The sliding front bumper of a floor robot needs something under it that keeps it on the robot and guides it straight back when it is knocked.

Datum: the robot's vertical axis and the floor; x sideways, y to the rear.
- The bumper's foot is a ring at height 15.5, radius 159.2 to 162.8. Six bosses for 2.2 mm screws stand on radius 157.3, at 8, 42 and 72 degrees each side of straight ahead.
- The chassis has a ledge from height 16 to 18, with two slots at x = ±91. Each is 6.6 wide and runs from y = -117.5 to -106.9.
- The bumper moves 4 mm back. Springs push it forward with 3 N, and this part must stop it there.
- Nothing may hang below height 13, so that door sills pass.
- Quantity: 60,000 a year.

One flat arc can join all six bosses and carry the guides, so I mould it in ABS as a 2 mm plate, from height 13.5 to 15.5. That leaves 0.5 mm under the chassis ledge for sliding, and 0.5 mm above the sill limit. The screws are countersunk, since a raised head would use up that margin.

The slots lie at a radius of 146 mm, inside the arc's inner edge at 151.5. Two tabs reach in to them and carry pegs of 6 mm diameter, 3 mm tall, which pass right through the ledge. Each has 0.3 mm of play sideways. Its front touches the slot's front end when the bumper is out, and this holds the 3 N. After 4 mm of travel there is still 0.6 mm behind the peg, so a hard knock does not land on it.

The lower outer edge is bevelled to ride over a sill. The mould parts at the upper face.

CAD program (FreeCAD, mm):

```python
"""Retainer."""

import math
import FreeCAD as App
import Part
from FreeCAD import Vector

WALL = 2
DRAFT = 0.6
FOOT_R = 162.8
BUMPER_END = -14
BUMPER_Z = 15.5
LEDGE_Z = 16
LEDGE_TOP = LEDGE_Z + WALL
RETAINER_ANGLES, RETAINER_SCREW_R, RETAINER_R = (-72, -42, -8, 8, 42, 72), 157.3, 151.5
GUIDE_X, GUIDE_Y, GUIDE_D = 91, -114.5, 6
SUNK_HEAD = {2.2: 3.8, 2.9: 5.5}


def peg(x, y, z0, z1, d, draft=DRAFT):
    """Round, d across at z0, and narrowing toward z1 by the draft."""
    h = z1 - z0
    return Part.makeCone(d / 2, d / 2 - h * math.tan(math.radians(draft)), h, Vector(x, y, z0))


def box(x0, x1, y0, y1, z0, z1, r=0):
    """A block with upright edges of radius r."""
    body = Part.makeBox(x1 - x0, y1 - y0, z1 - z0, Vector(x0, y0, z0))
    if not r:
        return body
    upright = [e for e in body.Edges if e.BoundBox.ZLength > (z1 - z0) / 2]
    return body.makeFillet(r, upright)


def turned(profile):
    """A profile of (r, z) revolved about z."""
    points = [Vector(r, 0, z) for r, z in profile]
    face = Part.Face(Part.makePolygon(points + points[:1]))
    return face.revolve(Vector(0, 0, 0), Vector(0, 0, 1), 360)


def countersunk_hole(x, y, face, screw):
    """Up through a wall from its lower face."""
    r, mouth = screw / 2 + 0.15, SUNK_HEAD[screw] / 2 + 0.3
    return turned([(0, face), (mouth, face), (r, face + mouth - r), (r, face + WALL), (0, face + WALL)]).translated(Vector(x, y, 0))


def ahead(r, angle):
    """The point at an angle from straight ahead."""
    return r * math.sin(math.radians(angle)), -r * math.cos(math.radians(angle))


def both(*bodies):
    """The bodies and their mirror images on the right side."""
    return [*bodies, *(b.mirror(Vector(0, 0, 0), Vector(1, 0, 0)) for b in bodies)]


RETAINER_SCREWS = [ahead(RETAINER_SCREW_R, a) for a in RETAINER_ANGLES]

low = BUMPER_Z - WALL
retainer = turned([(RETAINER_R, low), (FOOT_R - 1.2, low), (FOOT_R, BUMPER_Z - 0.8), (FOOT_R, BUMPER_Z), (RETAINER_R, BUMPER_Z)])
retainer = retainer.common(box(-200, 200, -200, BUMPER_END - 2, 0, 90))
retainer = retainer.multiFuse(both(
    box(GUIDE_X - GUIDE_D, GUIDE_X + GUIDE_D, GUIDE_Y - 13, GUIDE_Y + 4, low, BUMPER_Z, 2),
    peg(GUIDE_X, GUIDE_Y, BUMPER_Z, LEDGE_TOP + 0.5, GUIDE_D),  # in slots of the chassis: they guide the bumper and stop it against the springs that push it forward
)).removeSplitter()
retainer = retainer.cut([countersunk_hole(x, y, low, 2.2) for x, y in RETAINER_SCREWS])  # flush, to pass over a sill of 13 mm

result = retainer
Part.show(result)
```
